In an outdoor robot's body this upright wall carries axle bearings and a wheel gearmotor. Measured from mid-length and the ground, it stands in a belly of 4 mm 5052 aluminium. The belly's inside is flat at 94 mm out to 332 mm each way, then rises to 202 mm at 401 mm, where upright ends begin; its bends have inside radii of 4 mm. Aluminium cross bars lie on the wall at 270 mm. The 25 mm axles run 177.5 mm up, 279.4 mm ahead and behind, in bearing units with M14 bolts 99 mm apart, level with the axle. The bolts screw into steel nut plates on the wall's other face. Ahead of the rear plate a block is welded to the wall; its jack screw sets the rear axle and bears its chain's pull. The gearmotor's shaft, 60.6 mm ahead at the same height, has a 60 mm pilot and four M8 threads on a 70 mm square; at peak it gives 145 N m, and its chain pulls 4.8 kN forward. Gearmotor and rear axle must shift 7 mm rearward to set chains. Forty are needed a year.

The wall must tie bearings, gearmotor, belly and bars together, and still let two of the shafts move. I use 4 mm 5052 sheet, the belly's own alloy, so that it can be welded to belly and bars. It is flat, so one laser cut gives the outline and every opening.

The corners at the belly's bends have a radius of 6 mm, which clears the 4 mm bends. The front axle gets a 40 mm hole and two of 15 mm for its bolts. At the rear the same three openings are drawn out 7 mm into slots. So are the gearmotor's 60.5 mm pilot hole and its four 9 mm bolt holes.

Along its slots only friction holds the gearmotor: at peak, 4.8 / 4 kN of chain pull and 0.145 / (4 x 0.0495) from torque, or at most 1.9 kN a bolt. An M8 bolt at 15 kN holds about 2.3, which needs a test. The powder coat goes on after welding, with both faces masked wherever gearmotor, washers, bearing units and nut plates clamp the sheet: a coat there would creep, and the bolts would lose their pull.

The part in FreeCAD (millimetres):

```python
"""Bay wall, drawn lying flat: x runs forward from mid-length, y up from the ground, and z through the sheet."""

import math
import FreeCAD as App
import Part
from FreeCAD import Vector

CLEAR = {2.5: 2.9, 3: 3.4, 3.5: 4, 4: 4.5, 5: 5.5, 6: 6.6, 8: 9, 10: 11, 14: 15}

CHAIN_PITCH = 12.7  # 08B
AXLE_X, AXLE_Z = 22 * CHAIN_PITCH, 177.5
TUB_X = 405
TUB_T = 4
BELLY_Z = 90
BELLY_X = 335
CHIN_Z = 200
BAY_TOP = 270
UNIT_BOLTS = 99
AXLE_HOLE = 40
WHEEL_TEETH = 20
MOTOR_TEETH = 15
SHORT_LINKS = 52
GEARBOX_BOLTS = 70
GEARBOX_PILOT = 60
TAKE_UP = 7  # slots of gearmotor and rear axle; takes up 14 mm of chain: 1% of the 108 links between the axles, and more than the 12.7 mm that a cranked link takes out


def pitch_radius(teeth):
    return CHAIN_PITCH / 2 / math.sin(math.pi / teeth)


def centre_distance(n1, n2, links):
    centres = links * CHAIN_PITCH / 2
    for _ in range(20):
        a = math.asin((pitch_radius(n1) - pitch_radius(n2)) / centres)
        centres = (links - n1 * (0.5 + a / math.pi) - n2 * (0.5 - a / math.pi)) * CHAIN_PITCH / 2 / math.cos(a)
    return centres


MOTOR_X = AXLE_X - centre_distance(WHEEL_TEETH, MOTOR_TEETH, SHORT_LINKS)


def hole(x, y, d):
    """A cutter for a round hole through the sheet."""
    return Part.makeCylinder(d / 2, TUB_T + 2, Vector(x, y, -1))


def slot(x, y, d):
    """A cutter for a take-up slot of width d, centred on x, y."""
    r, x1, x2 = d / 2, x - TAKE_UP / 2, x + TAKE_UP / 2
    a, b = Vector(x1, y - r, -1), Vector(x2, y - r, -1)
    c, e = Vector(x2, y + r, -1), Vector(x1, y + r, -1)
    edges = [
        Part.LineSegment(a, b).toShape(),
        Part.Arc(b, Vector(x2 + r, y, -1), c).toShape(),
        Part.LineSegment(c, e).toShape(),
        Part.Arc(e, Vector(x1 - r, y, -1), a).toShape(),
    ]
    return Part.Face(Part.Wire(edges)).extrude(Vector(0, 0, TUB_T + 2))


def wall_openings():
    """What the axles and their bearing units need in a wall; a unit's flange covers its slots at every setting."""
    openings = []
    for along, d in ((0, AXLE_HOLE), (-UNIT_BOLTS / 2, CLEAR[14]), (UNIT_BOLTS / 2, CLEAR[14])):
        openings.append(hole(along + AXLE_X, AXLE_Z, d))
        openings.append(slot(along - AXLE_X - TAKE_UP / 2, AXLE_Z, d))
    return openings


def gearbox_bolts():
    return [(u * GEARBOX_BOLTS / 2, v * GEARBOX_BOLTS / 2) for u in (-1, 1) for v in (-1, 1)]


def make_bay_wall():
    end, knee, floor = TUB_X - TUB_T, BELLY_X - 2.5, BELLY_Z + TUB_T
    half = [(knee, floor), (end, CHIN_Z + 1.7), (end, BAY_TOP)]
    points = [Vector(x, y, 0) for x, y in [*half, *((-x, y) for x, y in half[::-1])]]
    wall = Part.Face(Part.makePolygon(points + points[:1])).extrude(Vector(0, 0, TUB_T))

    # upright edges, all but the two top corners
    corners = [
        e for e in wall.Edges
        if abs(e.CenterOfMass.z - TUB_T / 2) < 0.01 and e.CenterOfMass.y < BAY_TOP - 1
    ]
    wall = wall.makeFillet(6, corners)

    openings = wall_openings()
    x = MOTOR_X - TAKE_UP / 2
    openings.append(slot(x, AXLE_Z, GEARBOX_PILOT + 0.5))
    for u, v in gearbox_bolts():
        openings.append(slot(x + u, AXLE_Z + v, CLEAR[8]))
    return wall.cut(openings)


result = make_bay_wall()
Part.show(result)
```
